The cable chain that feeds a robot's lifting arm ends beside the arm and needs something to stand on. Datum: the arm's side face is x 0, the bracket's front is y 0, its lower edge z 0; y runs back along the arm's side.

The arm offers M5 threads at y 30.5 and 82.5, z 25 and 98. The chain is 90 mm wide, centred on x 135, and rises from here with its front at y 3. Its end link takes M5 screws at x 110 and 160, z 88. Below it the tubes are tied to a saddle held by one M5 screw at x 128, z 44.

Chain and tubes weigh about 5 kg and are thrown up and down at 6.5 m/s². The chain mustn't rub or swing sideways. One per robot, so 200 a year.

At the ramp the chain pulls with 5 × 16.3 = 82 N, 135 mm out from the arm: 11 N m. A folded 3 mm DC01 sheet carries that and needs no tool beyond laser and press brake.

The front plate lies flat before the chain. A flange 97 deep and 123 high folds back along the arm and takes the four M5 screws, whose rows are 73 mm apart to resist the tipping. The far edge has a second flange, 40 deep, from z 72 to the top. It stiffens the plate and stands 5 mm from the chain's side, so it also guides it, but only on the outer side. Towards the arm that alone leaves the chain 90 mm to swing before it meets the arm. So a third flange, also 40 deep, folds back from the plate's inner edge at x 82 to 85, z 130 to 230; it leaves the chain 5 mm on that side too. It starts 7 mm above the plate's wide lower part, so that a tool 100 long can fold it without catching the corner.

The plate reaches up to z 250, well above the end link, to back the chain where it starts to rise. Below, its outer corner is cut away at a slant. Two ovals, 70 × 30, are cut in front of the chain's path.

CAD program (CadQuery, mm):

```python
"""Hanger."""

import math
import cadquery as cq

CLEARANCE = {3: 3.4, 4: 4.5, 5: 5.5, 6: 6.6, 8: 9, 10: 11, 16: 17.5, 20: 22}
GUIDES = {20: dict(top=30)}  # ISO 12090 profile rails and their blocks
ARM_X = -515  # middle of the cross beam and of both stages
CROSS_Y = (-340, 1737)
HEAD_T = 20
HEAD_Y = CROSS_Y[0] - HEAD_T  # its front
STAGE_W = 146
STAGE_D = 100
STAGE_Y = HEAD_Y - GUIDES[20]["top"] - STAGE_D / 2
BLOCK_PLATE = (STAGE_W, 120, 10)
ARM_Y = STAGE_Y - STAGE_D - GUIDES[20]["top"] - BLOCK_PLATE[2]
COVER_T = 2
COVER_HALF = STAGE_W / 2 + COVER_T
SIDE_LAND_Y = 26
HANGER_T, HANGER_Z, HANGER_OVAL_Z = 3, (1750, 1873, 2000), (1896, 1955)
HANGER_X, HANGER_OVAL, HANGER_FLANGE = (82, 150, 188), (70, 30), (97, 40)
SADDLE_AT = (128, 44)
CHAIN_H = 35
CHAIN_PITCH = 46
CHAIN_SCREWS = 25
VERTICAL_CHAIN_X = -305
VERTICAL_CHAIN_END = (-616, 1815)
HANGER = (ARM_X + COVER_HALF, VERTICAL_CHAIN_END[0] - CHAIN_H / 2 - HANGER_T, HANGER_Z[0])
BEND_R = 2 * HANGER_T  # outside of the bends


def both(size, about=0):
    return about - size, about + size


def flange(x, way, low, high, deep):
    """A flange with its bend; its outer face is at x and its thickness runs that way along x."""
    inner_r = BEND_R - HANGER_T
    centre, slant = x + way * BEND_R, math.sqrt(0.5)
    return (
        cq.Workplane("XY", origin=(0, 0, low))
        .moveTo(centre, 0)
        .threePointArc((centre - way * BEND_R * slant, BEND_R * (1 - slant)), (x, BEND_R))
        .lineTo(x, deep)
        .lineTo(x + way * HANGER_T, deep)
        .lineTo(x + way * HANGER_T, BEND_R)
        .threePointArc((centre - way * inner_r * slant, BEND_R - inner_r * slant), (centre, HANGER_T))
        .close()
        .extrude(high - low)
    )


(neck, chin, edge), (_, shoulder, top) = HANGER_X, [z - HANGER_Z[0] for z in HANGER_Z]
shape = [
    (BEND_R, 0),
    (chin, 0),
    (edge - BEND_R, 60 * (edge - BEND_R - chin) / (edge - chin)),
    (edge - BEND_R, top),
    (neck + 12, top),
    (neck + BEND_R, top - 12 + BEND_R),
    (neck + BEND_R, shoulder),
    (BEND_R, shoulder),
]
hanger = (
    cq.Workplane("XZ")
    .polyline(shape)
    .close()
    .extrude(-HANGER_T)
    .union(flange(0, 1, 0, shoulder, HANGER_FLANGE[0]))
    # the last two guide the chain
    .union(flange(edge, -1, 72, top, HANGER_FLANGE[1]))
    .union(flange(neck, 1, shoulder + 7, top - 20, HANGER_FLANGE[1]))
)

chain_x = VERTICAL_CHAIN_X - HANGER[0]
ovals = (
    cq.Workplane("XZ")
    .pushPoints([(chain_x, z - HANGER_Z[0]) for z in HANGER_OVAL_Z])
    .slot2D(*HANGER_OVAL)
    .extrude(-HANGER_T)
)

# The two screws of the chain's end link, and the saddle's
chain_z = VERTICAL_CHAIN_END[1] + CHAIN_PITCH / 2 - HANGER_Z[0]
chain_holes = (
    cq.Workplane("XZ")
    .pushPoints([(x, chain_z) for x in both(CHAIN_SCREWS, chain_x)] + [SADDLE_AT])
    .circle(CLEARANCE[5] / 2)
    .extrude(-HANGER_T)
)

# The screws into the side of the stage
hanger_holes = (
    cq.Workplane("YZ")
    .pushPoints([(y, z) for y in both(SIDE_LAND_Y, ARM_Y - HANGER[1]) for z in (25, shoulder - 25)])
    .circle(CLEARANCE[5] / 2)
    .extrude(HANGER_T)
)

result = hanger.cut(ovals).cut(chain_holes).cut(hanger_holes)
```
